One hand carries a laboratory pump of up to 7.5 kg by this handle, which stands on the pump's flat top and takes the full 75 N. The top is 1.2 mm steel sheet with two 4.5 mm holes, 96 mm apart on its centre line and reachable from below before the cover is fitted; 57 mm of height is free above the sheet. The handle is wiped with 70% ethanol, and 2,000 a year are required.

A single bent rod does the whole job: two legs on the holes and a bar between them. I use 8 mm stainless 304, which takes ethanol and needs no joint. As a simple beam over 96 mm it sees 75 x 96 / 4 = 1,800 N mm, or 36 MPa on its 50 mm³, so strength doesn't set the diameter. The ends do more to set it: each is tapped M4 from below, and 8 mm leaves a 2 mm wall round the thread, where a 6 mm rod would leave 1 mm.

Both bends have the same 8 mm radius on the centre line, so one former makes them. They leave 37 mm of straight leg, longer than the 10 mm drilled hole, which holds 8 mm of thread. The bar's centre lies 45 mm up. That gives the fingers 41 mm of height and 88 mm between the legs. A large hand's fingers are about 23 mm thick at the middle joint, so under a bar at 25 mm, with 21 mm of height, they would jam between bar and sheet. The bar's top is at 49 mm, within the free 57 mm. The 88 mm is snug and should be tried with gloved hands.

CAD program (CadQuery, mm):

```python
"""Handle."""

import cadquery as cq

HANDLE_D = 8
HANDLE_SPAN = 96
HANDLE_H = 45
HANDLE_R = 8
HANDLE_TAP = 8

path = (
    cq.Workplane("YZ")
    .moveTo(0, 0)
    .lineTo(0, HANDLE_H - HANDLE_R)
    .tangentArcPoint((HANDLE_R, HANDLE_H), relative=False)
    .lineTo(HANDLE_SPAN - HANDLE_R, HANDLE_H)
    .tangentArcPoint((HANDLE_SPAN, HANDLE_H - HANDLE_R), relative=False)
    .lineTo(HANDLE_SPAN, 0)
    .wire()
)
handle = cq.Workplane("XY").circle(HANDLE_D / 2).sweep(path)

ends = cq.Workplane("XY").pushPoints([(0, 0), (0, HANDLE_SPAN)])
handle = handle.cut(ends.circle(2).extrude(HANDLE_TAP))

ends = cq.Workplane("XY").pushPoints([(0, 0), (0, HANDLE_SPAN)])
handle = handle.cut(ends.circle(1.65).extrude(HANDLE_TAP + 2))

result = handle
```
